- Joins the valve of a powder extinguisher to its steel cylinder, and must let the valve out for refilling.
- Datum: the face on which the valve's flange, 46 mm across, lands. Depths run down from it.
- Cylinder top: 1.6 mm S355 steel with a flat 49 mm across at depth 18 and a 36 mm hole in it.
- Valve spigot: M30 x 1.5 thread from depth 12.5 to 24, slotted lengthwise so that gas can pass. Above it an O-ring 27 x 3 sits in a groove 27.4 mm across, from depth 8.3 to 12.5. The land above that is 31.8 mm.
- Pressure: 27 bar at proof.
- Gas left inside must blow off to the side while at least three turns of thread still hold.
- Yearly need: 200,000.

The ring must weld to the cylinder and hold a thread and a seal, so I turn it from thick S235 tube in one chucking. It is 45 mm across, inside the flat. A 35.5 mm spigot, 6 mm long, centres it in the hole.

The O-ring's seat is 32.2 mm, which leaves 2.4 mm for the 3 mm cord: 20% squeeze. On that bore 27 bar lifts the valve with 2.2 kN, or about 4 MPa of shear in 11.5 mm of thread.

Above the seat the bore opens through a 20 degree cone to 34 mm. The fitted O-ring measures 33.4 mm, so it enters freely and is squeezed only by the cone. On unscrewing it lets go after about three turns. Gas then leaves through a 2 mm side hole at depth 5, with four turns still engaged. The hole's outer edge is countersunk to 3 mm.

CAD program (OpenSCAD, mm):

```openscad
// Neck ring.

$fn = 96;

SHELL_TOP = 496;
LAP_PLAY = 0.25;
NECK_D = 45;
NECK_TOP = 514;
NECK_HOLE_D = 36;
NECK_SPIGOT_L = 6;
NECK_THREAD = 30;
// the mouth clears the O-ring, and a cone leads it into its seat
NECK_MOUTH_D = 34;
NECK_MOUTH_L = 5.5;
NECK_LEAD_IN = 20;
// seat of O-ring 27 x 3
NECK_RECESS_D = 32.2;
NECK_RECESS_L = 12.5;
// above the O-ring: gas that is left blows off here after three of the valve's eight turns
VENT_D = 2;
VENT_SINK_D = 3;
VENT_DROP = 5;
VENT_ANGLE = 24;

NECK_SEAT_Z = -NECK_MOUTH_L - (NECK_MOUTH_D - NECK_RECESS_D) / 2 / tan(NECK_LEAD_IN);

r = NECK_D / 2;
bore = NECK_THREAD / 2;
recess = NECK_RECESS_D / 2;
mouth = NECK_MOUTH_D / 2;
spigot = NECK_HOLE_D / 2 - LAP_PLAY;
h = NECK_TOP - SHELL_TOP;
eps = 0.01;

module ring() {
    rotate_extrude()
        polygon([
            [bore, -h - NECK_SPIGOT_L],
            [spigot, -h - NECK_SPIGOT_L],
            [spigot, -h],
            [r, -h],
            [r, -0.5],
            [r - 0.5, 0],
            [mouth + 0.5, 0],
            [mouth, -0.5],
            [mouth, -NECK_MOUTH_L],
            [recess, NECK_SEAT_Z],
            [recess, -NECK_RECESS_L],
            [bore, -NECK_RECESS_L]
        ]);
}

// Radial hole with a 90 degree countersink, drilled inwards from the rim.
module vent() {
    sink = VENT_SINK_D / 2;
    rotate([0, 0, -90 - VENT_ANGLE])
        translate([r, 0, -VENT_DROP])
            rotate([0, -90, 0])
                translate([0, 0, -eps]) {
                    cylinder(d = VENT_D, h = r - bore + eps);
                    cylinder(r1 = sink + eps, r2 = 0, h = sink + eps);
                }
}

difference() {
    ring();
    vent();
}
```
